This piece closes the foot of a spring tube on a worn back support and stands the tube on a flat cross bar, leaning 10° toward the wearer's spine. On the tube's axis it meets the 48 mm tube with its 1 mm wall, a plastic liner of 45.5 mm outside and 43.5 mm inside, a compression spring of 40 mm outside diameter, and from below a 7 mm cable-sheath end whose 2.5 mm rope is pushed in blind from above; the bar offers 5.5 mm holes 10.5 mm either side of the axis, in the plane of the lean, and an 8.2 mm hole between them. To clock it, the tube has a 3.1 mm hole 16 mm above its lower end, on the side away from the spine. The spring presses down and the sheath up with as much as 830 N, the tube adds 16.5 N m of forward bending, and 600 are needed yearly.

Spring and sheath push against each other, so both should bear on one solid floor. A turned 6061 cap gives that floor and every bore on one axis; the slanted sole, its two M5 threads and a small hole in the side need further set-ups.

The cap is 52 mm across and holds 28 mm of the tube in a 48.1 mm socket, which is glued. A set screw from the side clocks the tube while the glue cures. A 41 mm recess centres the spring, and the ledge round it carries the liner.

The sheath's end sits in a 7.1 mm socket. About 3.5 mm of metal stands above its edge, so 830 N shears it at 830 / (π × 7.1 × 3.5) = 11 MPa. A 12 mm funnel leads the rope's blind end into its 3.6 mm hole.

Cutting the sole at 10° puts the lean into the cap, and the cross bar's top stays flat. The outside is domed down toward the sole.

The part in CadQuery (millimetres):

```python
"""Tube cap. The spring stands on its floor, and the sheath bears in its socket. Its slanted sole leans the tube inward."""

import math
import cadquery as cq

LEAD_IN = 0.5
SLIP = 0.1
ROPE_HOLE = 3.6
SPLAY = 10
TUBE_D = 48
TUBE_FOOT = 16
CAP_D, CAP_H, CAP_DOME, CAP_FLAT_D, CAP_HEEL = 52, 44, 20, 34, 3
SPRING_FLOOR = 12
SPRING_SEAT_D = 41
CAP_SOCKET = 7
CAP_SCREWS = 10.5
KEY_D, KEY_Z = 3, 32
FUNNEL_D, DRILL_POINT = 12, 118
SHEATH_CAP_D = 7


def tan(angle):
    return math.tan(math.radians(angle))


def cap_blank():
    # a funnel for the rope's end
    funnel = cq.Solid.makeCone(
        FUNNEL_D / 2, 0, FUNNEL_D / 2 / tan(DRILL_POINT / 2),
        pnt=cq.Vector(0, 0, SPRING_FLOOR), dir=cq.Vector(0, 0, -1),
    )
    return (
        cq.Workplane("XZ")
        .moveTo(0, CAP_H)
        .lineTo(CAP_D / 2, CAP_H)
        .lineTo(CAP_D / 2, CAP_DOME)
        .tangentArcPoint((CAP_FLAT_D / 2, -CAP_HEEL), relative=False)
        .lineTo(0, -CAP_HEEL)
        .close()
        .revolve(360, (0, 0, 0), (0, 1, 0))
        .faces(">Z").workplane()
        .cboreHole(SPRING_SEAT_D, TUBE_D + SLIP, CAP_H - TUBE_FOOT, CAP_H - SPRING_FLOOR)
        .faces("<Z").workplane()
        .cboreHole(ROPE_HOLE, SHEATH_CAP_D + SLIP, CAP_SOCKET + CAP_HEEL)
        .cut(cq.Workplane(obj=funnel))
        .faces(">Z").edges().chamfer(LEAD_IN)
    )


CAP_SOLE = cq.Plane(
    origin=(0, 0, 0),
    xDir=(1, 0, 0),
    normal=(0, -math.sin(math.radians(SPLAY)), math.cos(math.radians(SPLAY))),
)

below_sole = cq.Workplane(CAP_SOLE).rect(2 * CAP_D, 2 * CAP_D).extrude(-CAP_D)
screws = (
    cq.Workplane(CAP_SOLE)
    .pushPoints([(0, way * CAP_SCREWS) for way in (-1, 1)])
    .circle(2.5)
    .extrude(SPRING_FLOOR + CAP_HEEL)
)
# a set screw clocks the tube in its cap while the glue cures
tube_key = (
    cq.Workplane("XZ", origin=(0, -CAP_D / 2, KEY_Z))
    .circle(KEY_D / 2)
    .extrude(KEY_D, both=True)
)

result = cap_blank().cut(below_sole).cut(screws).cut(tube_key)
```
